Closing the open end of a subsea lifting cylinder, this part seals and guides its 25 mm rod and stops its piston. Measured inward from the mouth, the 64 mm barrel has an M56 × 1.5 thread over 11 mm, then a 53.5 mm seat down to 53 mm, where the 52 mm piston must stop with 44.6 kN; oil at up to 21 MPa enters through side ports centred 27 mm in. With the rod drawn in, its eye begins 44 mm outside the mouth. Thirty are needed a year, for use in seawater.

The stop lies 53 mm deep, but the ports open at 27 mm, so the gland must reach past them without closing them. Behind the sealed spigot I turn it down to a 46 mm nose, which leaves an oil gap of 3.75 mm all round. The stopped piston loads the nose's ring with 44.6 kN on about 1100 mm², or 40 MPa, which 6061-T6 carries easily.

The spigot, 53.46 mm wide, has an O-ring groove between thread and ports. The thread engages over 8 mm; if half its metal carries, it sees about 65 MPa in shear.

Outside stands a flange of 64 mm, as wide as the barrel and 20 mm thick, well short of the rod's eye. It houses the wiper and the rod seal; a guide band just inside keeps the rod off the 25.3 mm bore. The rim has a 7 mm bevel. Two 4 mm holes take a pin spanner. All but these two drilled holes is turned on one axis; then the gland is anodised.

The part in CadQuery (millimetres):

```python
"""Pitch gland. The barrel's mouth is at z = 0; +Z points out of the barrel, so depths inward are negative."""

import cadquery as cq

PLAY = 0.04  # comes off pins and turned spigots
BORE = 52
GLAND_THREAD = 56
GLAND_SEAT, GLAND_SPIGOT = 53.5, 22  # the seat is wider than a free piston seal, which so passes the ports untouched
PITCH_RAM = dict(rod=25, gland=53, flange=(64, 20))
WIPER, ROD_SEAL, BAND = (3, 3.5), (3.65, 3.2), (1.5, 6)  # grooves: depth and width; the rod seal's after ISO 7425


def spin(*section):
    """Revolves a section of (diameter, z) points about Z."""
    return cq.Workplane("XZ").polyline([(d / 2, z) for d, z in section]).close().revolve(360, (0, 0), (0, 1))


def groove(d, floor, start, end):
    """The four section points of a groove in a diameter d."""
    return [(d, start), (floor, start), (floor, end), (d, end)]


def gland_grooves(face):
    """Where wiper, rod seal and guide band begin, behind a gland's outer face."""
    return face - 2 - WIPER[1], face - 9 - ROD_SEAL[1], face - 19 - BAND[1]


def rod_bore(rod, face, back):
    """A gland's bore, from its outer face inward."""
    bore, section = rod + 0.3, []
    for (deep, wide), at in zip((WIPER, ROD_SEAL, BAND), gland_grooves(face)):
        section += groove(bore, rod + 2 * deep, at + wide, at)
    return [(bore + 1, face), (bore, face - 0.5), *section, (bore, back + 0.5), (bore + 1, back)]


ram = PITCH_RAM
bevel = 7

(flange, thick), spigot, back = ram["flange"], GLAND_SEAT - PLAY, -ram["gland"]
body = spin(
    (BORE - 6, back), (BORE - 6, -GLAND_SPIGOT), (spigot - 1, -GLAND_SPIGOT), (spigot, 0.5 - GLAND_SPIGOT),
    *groove(spigot, GLAND_SEAT - 4, -20.3, -17), (spigot, -11), (GLAND_THREAD - 2, -11),
    (GLAND_THREAD, -10), *groove(GLAND_THREAD, GLAND_THREAD - 2.4, -3, 0)[:3],
    (flange, 0), (flange, thick - bevel), (flange - 2 * bevel, thick),
    *rod_bore(ram["rod"], thick, back),
)
body = (
    body.faces(">Z").workplane(origin=(0, 0, thick))
    .pushPoints([(side * 21, 0) for side in (-1, 1)]).hole(4, 5)  # for a pin spanner
)

result = body
```
